This is the middle housing of a fan-less 4.4 kW servo motor, 154 mm long between its two end brackets; positions count from its front end. It holds a steel stator core of 160.25 ±0.06 mm, 110 long, from 18 to 128 mm, against 71.1 N m, takes away some 200 W and works up to 100 C; the core has a notch 3.6 wide and 2.7 deep at the top for setting its angle. The brackets enter 5 mm with spigots for bores of 158 in front and 160 behind, each with an O-ring, and each is held by four M8 screws on a 186 circle, 30 degrees off the middle lines. On top sits a connector box of 55 x 52 with M3 screws in a 31.75 square centred at 129, an M4 earth screw at 107.5, and three 2.6 mm leads going down behind the core. Stay within 180 mm square, leave the corners free for M12 screws on a 200 circle, and plan for 6,000 a year in coolant spray.

The section is the same from end to end, so I extrude it in 6063-T6, saw it, then bore and mill it. A barrel of 167 mm inside a cross of 179 leaves the corners open. Twelve gaps of 5 mm on each side form fins 6 to 21 mm deep, and beside them a solid rail takes an M8 thread at each end.

The 160 mm bore is shrunk over the core. Aluminium grows 0.15 mm more than steel by 100 C, so of 0.25 mm interference 0.1 remains to hold torque and pass heat, but only 0.04 with the smallest core. The bore must therefore be held to 160 +0.02/0. The last 0.02 mm still stretches the 3.5 mm wall enough to press with nearly 0.4 MPa, which at a friction of 0.15 holds some 200 N m. The 158 mm front register leaves a 1 mm shoulder that stops the core at 18 mm. A 3 mm hole at 119 takes a pin for the notch.

The top land stands 9.5 mm above the bore, so the M3 and M4 holes stay blind and cannot leak. A 21 x 23 mm window with rounded corners lets the leads through.

The model, in CadQuery:

```python
"""Frame, built with z = 0 at its front end, z rearward and y up.

Names that end in _AT, and WINDOW_FROM and WINDOW_TO, count from the motor's mounting face, 20 ahead of the front end; the code takes off FRAME_AT.
"""

import math
import cadquery as cq

LEAD = 0.5  # lead-in chamfers
PITCH = {2: 0.4, 2.5: 0.45, 3: 0.5, 4: 0.7, 5: 0.8, 6: 1, 8: 1.25, 12: 1.75}
TIE_CIRCLE, TIE_ANGLE = 186, 30  # the four M8 at each end of the frame
TIE_THREAD = 19
FRAME_AT, FRAME_L, FRAME_ACROSS, ARM_W, BARREL_D = 20, 154, 179, 108, 167
FIN_PITCH, FIN_GAP, FIN_GAPS, FIRST_GAP, FIN_TIP_R = 7.5, 5, 12, 48.75, 1
LAND_GROOVE_X, LAND_GROOVE_W = 33, 4.5
REED_R, REED_PITCH = 0.5, 2  # the fine lengthwise ribbing
FRONT_REGISTER = 158
WINDOW_W, WINDOW_FROM, WINDOW_TO, WINDOW_R = 21, 145, 168, 5  # for the phase leads
EARTH_AT, EARTH_THREAD, PEDESTAL_THREAD = 127.5, 5.5, 6.5
GUIDE_AT = 139
GUIDE_PIN = (3, 12)
STATOR_AT = 38
STATOR_D = 160
POWER_AT = 149
POWER_SHELL = (41.3, 31.75, 34.9, 23, 31.75, 9)  # power receptacle on the connector box, size 22, 1 3/8-18 UNEF: flange, screw spacing (used here), thread, height, back shell, back length


def polar(r, angle):
    return (r * math.cos(math.radians(angle)), r * math.sin(math.radians(angle)))


def circle_of(d, count, start):
    return [polar(d / 2, start + 360 * k / count) for k in range(count)]


def square_of(side):
    return [(sx * side / 2, sy * side / 2) for sx, sy in ((1, 1), (-1, 1), (-1, -1), (1, -1))]


def lean(length, angle):
    return length * math.tan(math.radians(angle))


TIE_HOLES = circle_of(TIE_CIRCLE, 4, TIE_ANGLE)


def section(points):
    """A half section of (radius, z) corners, revolved about z."""
    return cq.Workplane("XZ").polyline(points).close().revolve(360, (0, 0, 0), (0, 1, 0))


def drill_depth(d, thread):
    """Depth of the full tap drill under a blind thread."""
    return thread + 1.5 * PITCH[d] + 0.1


def tap_drill(d):
    return round(d - PITCH[d] + 0.001, 2 if d < 3 else 1)


def tapped(d, thread):
    """A blind tapped hole that goes down from z = 0."""
    core, deep = tap_drill(d) / 2, drill_depth(d, thread)
    return section([(0, 0), (d / 2, 0), (d / 2, -thread), (core, -thread), (core, -deep), (0, -deep - lean(core, 31))])


def placed(tool, plane, points):
    """Copies of a tool at points of a workplane."""
    return plane.pushPoints(points).eachpoint(lambda loc: tool.val().moved(loc), True)


def frame_profile():
    """The extruded section: a barrel in a cross, with fins at the sides and a screw rail in each arm."""
    edge, arm, barrel = FRAME_ACROSS / 2, ARM_W / 2, BARREL_D / 2
    both = lambda points: points + [(-x, -y) for x, y in points]
    four = lambda points: both(points + [(-x, y) for x, y in points])
    profile = (
        cq.Workplane("XY")
        .circle(barrel)
        .extrude(FRAME_L)
        .union(cq.Workplane("XY").rect(ARM_W, FRAME_ACROSS).extrude(FRAME_L))
        .union(cq.Workplane("XY").rect(FRAME_ACROSS, ARM_W).extrude(FRAME_L))
    )
    for k in range(FIN_GAPS):
        y = FIRST_GAP - k * FIN_PITCH
        length = 2 * (edge + 5 - math.sqrt((barrel + FIN_GAP / 2) ** 2 - y**2)) + FIN_GAP
        profile = profile.cut(
            cq.Workplane("XY").pushPoints(both([(-edge - 5, y)])).slot2D(length, FIN_GAP).extrude(FRAME_L)
        )
    root = math.sqrt((barrel + LAND_GROOVE_W / 2) ** 2 - LAND_GROOVE_X**2)
    profile = profile.cut(
        cq.Workplane("XY")
        .pushPoints(four([(LAND_GROOVE_X, edge)]))
        .slot2D(2 * (edge - root) + LAND_GROOVE_W, LAND_GROOVE_W, 90)
        .extrude(FRAME_L)
    )
    profile = (
        profile.edges("|Z")
        .filter(lambda e: max(abs(e.Center().x), abs(e.Center().y)) > edge - 0.01)
        .fillet(FIN_TIP_R)
    )
    strips = [(arm - 2.5 - k * REED_PITCH, edge) for k in range(8)]
    walls = [(arm, edge - 2.5 - k * REED_PITCH) for k in range(11)]
    corners = [polar(barrel, 45 + k * math.degrees(REED_PITCH / barrel)) for k in range(-2, 3)]
    ledges = [(y, x) for x, y in walls]
    rails = [(edge, arm - 3.5 - k * FIN_PITCH / 2) for k in range(4)]
    reeds = (
        cq.Workplane("XY")
        .pushPoints(four(strips + walls + ledges + corners) + both(rails))
        .circle(REED_R)
        .extrude(FRAME_L)
    )
    return profile.cut(reeds)


FRAME_BORE = [(STATOR_D / 2 + LEAD, FRAME_L), (STATOR_D / 2, FRAME_L - 1.2), (STATOR_D / 2, STATOR_AT - FRAME_AT), (FRONT_REGISTER / 2, STATOR_AT - FRAME_AT), (FRONT_REGISTER / 2, 1.2), (FRONT_REGISTER / 2 + LEAD, 0)]
PEDESTAL_TAPS = [(x, POWER_AT - FRAME_AT + z) for x, z in square_of(POWER_SHELL[1])]

land = cq.Plane(origin=(0, FRAME_ACROSS / 2, 0), xDir=(-1, 0, 0), normal=(0, 1, 0))  # its y runs along the axis

frame = frame_profile().cut(section([(0, FRAME_L), *FRAME_BORE, (0, 0)]))

tie = tapped(8, TIE_THREAD)
frame = frame.cut(placed(tie.rotate((0, 0, 0), (1, 0, 0), 180), cq.Workplane("XY"), TIE_HOLES))
frame = frame.cut(placed(tie, cq.Workplane("XY", origin=(0, 0, FRAME_L)), TIE_HOLES))

window = (
    cq.Workplane(land)
    .center(0, (WINDOW_FROM + WINDOW_TO) / 2 - FRAME_AT)
    .rect(WINDOW_W, WINDOW_TO - WINDOW_FROM)
    .extrude(-15)
    .edges("|Y")
    .fillet(WINDOW_R)
)
frame = frame.cut(window)

frame = frame.cut(placed(tapped(3, PEDESTAL_THREAD), cq.Workplane(land), PEDESTAL_TAPS))
frame = frame.cut(placed(tapped(4, EARTH_THREAD), cq.Workplane(land), [(0, EARTH_AT - FRAME_AT)]))
frame = frame.cut(
    cq.Workplane(land)
    .center(0, GUIDE_AT - FRAME_AT)
    .circle(GUIDE_PIN[0] / 2)
    .extrude(-((FRAME_ACROSS - STATOR_D) / 2 + 1))
)

result = frame
```
